When the crawler's camera rides on its arm, the spare camera seat on the nose needs a cover that keeps grit and sewage off its electrical contacts.

Measure from the seat's centre, x across and y up. The nose is a flat face 42 mm wide. A 4 mm dowel stands 4.5 mm proud at x 15, y 0. A 10 mm contact socket lies flush at x -8.5, y 16; an O-ring of 12 x 1 mm is to close round it. Two toe clamps, above and below, press on a rim 62 mm across and 2.5 mm high, and reach inward to a 55.2 mm circle. They are 6 mm thick.

The cover comes off by hand once the clamps are loose. It works at 50 m depth. We need 150 a year.

This cover carries only clamp force and water pressure, so acetal is enough. It doesn't corrode, and at 150 a year it is milled from plate without a tool of its own.

The rim is 62 mm across and 2.5 mm high, as the clamps need. Above it the body narrows to 55 mm and rises to 6 mm, flush with the clamps. Both are cut to 41 mm wide, which keeps the edges 0.5 mm inside the nose on each side.

A blind 4.1 mm hole, 4.8 mm deep, slips over the dowel with 0.3 mm to spare at its end, so the cap seats on its face and not on the pin. A lead-in helps the pin find it. Round the contacts runs a groove 0.8 mm deep, which squeezes the 1 mm O-ring by 20%. Its inner wall, 12 mm across, backs the ring against the water outside.

CAD program (build123d, mm):

```python
"""Nose cap."""

from build123d import *

HULL_END_X = 21
FINE_W = 1.5
FINE_D = 0.8
SEAT_D = 55
SEAT_LIP_D = 62
SEAT_LIP = 2.5
CLAMP_T = 6
SEAT_PIN_X = 15
LOCATOR_L, LOCATOR_DEPTH, LOCATOR_HOLE = 10, 5.5, 4.1  # the seat's 4 mm dowel: its length, its depth in the nose, and the hole that slips over it
CONTACT = (-8.5, 16)
CONTACT_D = 10
LEAD_IN = 0.8
UP = (0, 0, 1)
DOWN = (0, 0, -1)
ON_FLOOR = (Align.CENTER, Align.CENTER, Align.MIN)
HOLES = []  # the hole table of the piece that is being built


def outline(corners, plane=Plane.XY):
    """A polygon on a plane; a third number rounds that corner."""
    with BuildSketch() as sketch:
        Polygon(*[c[:2] for c in corners], align=None)
        for c in corners:
            if len(c) > 2 and c[2]:
                fillet(sketch.vertices().sort_by_distance((*c[:2], 0))[0], c[2])
    face = sketch.face()
    return plane * (face if face.normal_at().Z > 0 else -face)


def turn(profile, mode=Mode.ADD, plane=Plane.XY):
    """Revolves (radius, z) corners about the plane's z axis."""
    revolve(plane * outline(profile, Plane.XZ), Axis(plane.origin, plane.z_dir), mode=mode)


def hole(kind, places, way, profile, **sizes):
    cutter = Solid.revolve(outline(profile, Plane.XZ), 360, Axis.Z)
    add([Plane(at, z_dir=way) * cutter for at in places], mode=Mode.SUBTRACT)
    HOLES.extend(dict(kind=kind, at=tuple(at), way=tuple(way), **sizes) for at in places)


def spotface(places, way, d, depth):
    hole("flat", places, way, [(0, 0), (d / 2, 0), (d / 2, depth), (0, depth)], d=d, depth=depth)


def sink(places, way, d):
    """A 90 degree countersink or lead-in, d across at the face."""
    hole("sink", places, way, [(0, 0), (d / 2, 0), (0, d / 2)], d=d, depth=d / 2)


def ring_groove(plane, bore, width, depth):
    """A face groove whose inner wall backs the O-ring against the water."""
    turn([(bore / 2, 0), (bore / 2 + width, 0), (bore / 2 + width, -depth), (bore / 2, -depth)], Mode.SUBTRACT, plane)


def contact_groove():
    """For the O-ring that closes round the camera seat's contacts."""
    ring_groove(Plane((*CONTACT, 0), z_dir=DOWN), CONTACT_D + 2, FINE_W, FINE_D)


with BuildPart() as cap:
    Cylinder(SEAT_LIP_D / 2, SEAT_LIP, align=ON_FLOOR)
    Cylinder(SEAT_D / 2, CLAMP_T, align=ON_FLOOR)
    Box(2 * HULL_END_X - 1, 80, 20, mode=Mode.INTERSECT)
    spotface([(SEAT_PIN_X, 0, 0)], UP, LOCATOR_HOLE, LOCATOR_L - LOCATOR_DEPTH + 0.3)
    sink([(SEAT_PIN_X, 0, 0)], UP, LOCATOR_HOLE + LEAD_IN)
    contact_groove()

result = cap.part
```
